One bearing hub on a ship's boom is open at its outer end. Water and dirt must be kept from the greased axle inside.

- Hub end face: flat, 160 mm outside, 114 mm bore.
- The axle's end lies 8 mm inside that face and may float 0.5 mm either way. It turns slowly and must not touch the cover.
- No pressure and no thrust; spray, and now and then a boot.
- It comes off when the axle is drawn.
- Nothing limits the room outside the hub.
- Ten a year.

With 7.5 mm left to the axle at its closest, a flat disc is enough and needs no dish or spigot. It is laser-cut from 10 mm S355, stiff enough to be stood on, and painted.

The diameter is 170 mm. It overhangs the hub by 5 mm all round, so water drips off beyond the joint and there is an edge to pry at when paint has stuck it down.

The overhang does not seal the joint. The disc stands upright, so spray that lands on top of the hub still reaches it, and steel on bare steel would let salt water creep in to the axle. The cover is therefore fitted on a closed 3 mm bead of non-hardening, grease-resistant sealant. It is laid on the hub's face between the bore and the screw holes, where over 6 mm of flat is free for it, so water that comes in along the screws is kept out too. Each time the cover has been off, both faces are wiped clean and a fresh bead is laid.

Three M8 screws hold it, through 9 mm holes on a 138 mm circle. That circle runs along the middle of the hub's 23 mm wall, which leaves 7 to 8 mm of steel on both sides of the threads. Three are enough, since nothing pushes the cover off, and a 10 mm disc hardly bows between them as it squeezes the bead.

CAD program (FreeCAD, mm):

```python
"""Blind pitch cover."""

import math

import FreeCAD as App
import Part
from FreeCAD import Vector

THIN = 10
CLEAR = {6: 6.6, 8: 9, 10: 11, 12: 13.5, 16: 17.5, 20: 22, 30: 33}  # ISO 273 medium
PITCH_HUB_D = 160
PITCH_COVER_CIRCLE = 138


def on_circle(d, count, start=45):
    return [polar_xy(d / 2, start + 360 * k / count) for k in range(count)]


def polar_xy(radius, angle):
    return radius * math.cos(math.radians(angle)), radius * math.sin(math.radians(angle))


def disc(d, thickness, *patterns):
    """A round plate on z = 0; each pattern is a hole's diameter and its centres."""
    plate = Part.makeCylinder(d / 2, thickness)
    for hole, centres in patterns:
        for x, y in centres:
            plate = plate.cut(Part.makeCylinder(hole / 2, thickness + 2, Vector(x, y, -1)))
    return plate


PITCH_COVER_BOLTS = on_circle(PITCH_COVER_CIRCLE, 3, 0)


def make_blind_pitch_cover():
    """It is fitted on a closed bead of sealant, between the hub's bore and the screws."""
    return disc(PITCH_HUB_D + 10, THIN, (CLEAR[8], PITCH_COVER_BOLTS))


result = make_blind_pitch_cover()
Part.show(result)
```
